A mobile robot's base has a lower and an upper steel plate. Four identical posts hold them apart and carry the lift column that stands on the upper one.

- Datum: the top face of the lower plate. The upper plate's underside lies 206 mm above it.
- Both plates are 8 mm thick and have a 9 mm hole on the post's axis. An M8 screw reaches 12 mm past each plate, from below and from above.
- Load on each post: up to 250 N of push or pull, and 50 N sideways when the robot stops hard.
- The plates must stay parallel, so all four posts of a robot must match in length.
- Dry indoor use, inside a closed shell.
- 400 a year.

The length and the two screws are given; the diameter and material are open. A plain round bar does the job, so I saw it from 20 mm bright bar and leave the outside as drawn. Free-cutting steel suits a part whose only machining is facing, chamfering and tapping.

With both ends held flat, 50 N sideways bends the post with 50 x 0.103 = 5.2 N m. On a 20 mm bar with an 8 mm threaded hole that is about 7 MPa, so stiffness and seating decide the size, not strength. The 20 mm diameter leaves a broad ring of face around the 9 mm plate hole.

Each end is threaded M8, 16 mm deep, for the 12 mm of screw that arrives. The 0.5 mm chamfers keep burrs off the outer rims of the seating faces. A sharp 8 mm thread mouth would end only 0.5 mm inside the rim of the plate hole, and there the tap raises a burr that can get under the plate: both mouths are countersunk at 90 degrees to 9 mm, the size of the plate hole, before tapping. That takes nothing from the seat. Facing sets the 206 mm length; the four posts of a robot are faced against one stop, to match within 0.1 mm. Zinc plating protects the steel; the threads are masked.

CAD program (FreeCAD, mm):

```python
"""Deck post."""

import FreeCAD as App
import Part
from FreeCAD import Vector

DECK_Z = 295
DECK_T = 3
RIM_Z = DECK_Z - DECK_T
PLATE_T = 8
CHASSIS_Z = 70
FLOOR_Z, TOP_PLATE_Z = CHASSIS_Z + PLATE_T, RIM_Z - PLATE_T
METRIC = {2: (0.4, 2.4, 3.8), 2.5: (0.45, 2.9, 4.5), 3: (0.5, 3.4, 5.5), 4: (0.7, 4.5, 7), 5: (0.8, 5.5, 8.5), 6: (1, 6.6, 10), 8: (1.25, 9, 13)}
UP = Vector(0, 0, 1)
DOWN = Vector(0, 0, -1)


def drill(body, places, d, depth):
    """Blind holes, from (mouth, direction) places."""
    return body.cut([Part.makeCylinder(d / 2, depth, mouth, way) for mouth, way in places])


def tap(body, places, m, depth):
    """A blind thread, with its tap drill two pitches deeper."""
    body = drill(body, places, m, depth)
    return drill(body, places, m - METRIC[m][0], depth + 2 * METRIC[m][0])


h = TOP_PLATE_Z - FLOOR_Z
ends = [(Vector(0, 0, h), DOWN), (Vector(0, 0, 0), UP)]

post = Part.makeCylinder(10, h)
post = post.makeChamfer(0.5, [e for e in post.Edges if isinstance(e.Curve, Part.Circle)])
for mouth, way in ends:  # thread mouths, countersunk to the size of the plate hole before tapping
    post = post.cut(Part.makeCone(METRIC[8][1] / 2, METRIC[8][1] / 2 - 1, 1, mouth, way))
post = tap(post, ends, 8, 16)

result = post
Part.show(result)
```
